In a tube mixer, a crank drives the tray through a ball bearing, 28 mm outside, 15 mm bore and 7 mm wide, and this part holds the bearing's outer ring against the tray's flat underside. All depths are from that underside: four M4 screws on a 40 mm circle reach 6 mm down; the crank's hub, 18 mm across, spans 8.2 to 14 mm; its half-round counterweight, of 22 mm radius about the bearing's axis, spans 9.5 to 14 mm; and a set screw in the hub, 11.1 mm down, must be reached from the side with a 2 mm hexagon key. The tray does not turn, so a 234 N load runs round the outer ring at up to 2,500 rpm, at up to 50 °C inside; there is room down to 20 mm, and 1,200 are needed yearly.

Because the load runs round the outer ring, a loose ring would creep and wear its seat. The seat is bored to 27.975 mm, 0.025 mm under the bearing, to stay tight when the aluminium warms and grows away from the steel. A 1 mm lip with a 25 mm opening stops the ring from below, and the tray closes the 7 mm seat from above.

I turn the holder from 6061-T6 bar, which keeps the orbiting mass low. Seat, lip and top face are cut in one chucking, so the bearing sits square to the tray. The body is 48 mm across and 14 mm deep.

Below the lip, a 45 mm skirt surrounds the counterweight with 0.5 mm at the side and 1.5 mm above it. Four M4 threads go through the solid ring. One 3.5 mm side hole, level with the set screw, admits the key with the tray in place.

The model, in OpenSCAD:

```openscad
// Bearing holder. z = 0 is the skirt's open lower end; the tray's underside is at z = HOLDER_H.

$fn = 192;

eps = 0.01;

BEARING_D = 28;
BEARING_W = 7;
BEARING_SEAT = BEARING_D - 0.025;  // P7, held to its tight side: the load runs round the outer ring, and warm aluminium grows away from it
FLOAT = 1.2;
HOLDER_D = 48;
HOLDER_H = 14;
HOLDER_PCD = 40;
HOLDER_CHAMFER = 0.4;
KEY_HOLE = 3.5;
KEY_HOLE_TURN = 150;
LIP_D = 25;
LIP_T = 1;
SKIRT_D = 45;
HUB_H = HOLDER_H - BEARING_W - FLOAT;

module chamfered_cylinder(d, h, c) {
    rotate_extrude()
        polygon([
            [0, 0], [d / 2 - c, 0], [d / 2, c],
            [d / 2, h - c], [d / 2 - c, h], [0, h]
        ]);
}

module holder() {
    difference() {
        chamfered_cylinder(HOLDER_D, HOLDER_H, HOLDER_CHAMFER);

        // skirt
        translate([0, 0, -eps])
            cylinder(d = SKIRT_D, h = HOLDER_H - BEARING_W - LIP_T + eps);

        // bearing seat and the lip under it
        translate([0, 0, -eps])
            cylinder(d = LIP_D, h = HOLDER_H + 2 * eps);
        translate([0, 0, HOLDER_H - BEARING_W])
            cylinder(d = BEARING_SEAT, h = BEARING_W + eps);

        // screw holes
        for (i = [0:3])
            rotate([0, 0, 45 + i * 90])
                translate([HOLDER_PCD / 2, 0, -eps])
                    cylinder(r = 2, h = HOLDER_H + 2 * eps);

        // reaches the set screw with the tray on
        rotate([0, 0, KEY_HOLE_TURN])
            translate([0, 0, HUB_H / 2])
                rotate([0, 90, 0])
                    cylinder(d = KEY_HOLE, h = HOLDER_D);
    }
}

holder();
```
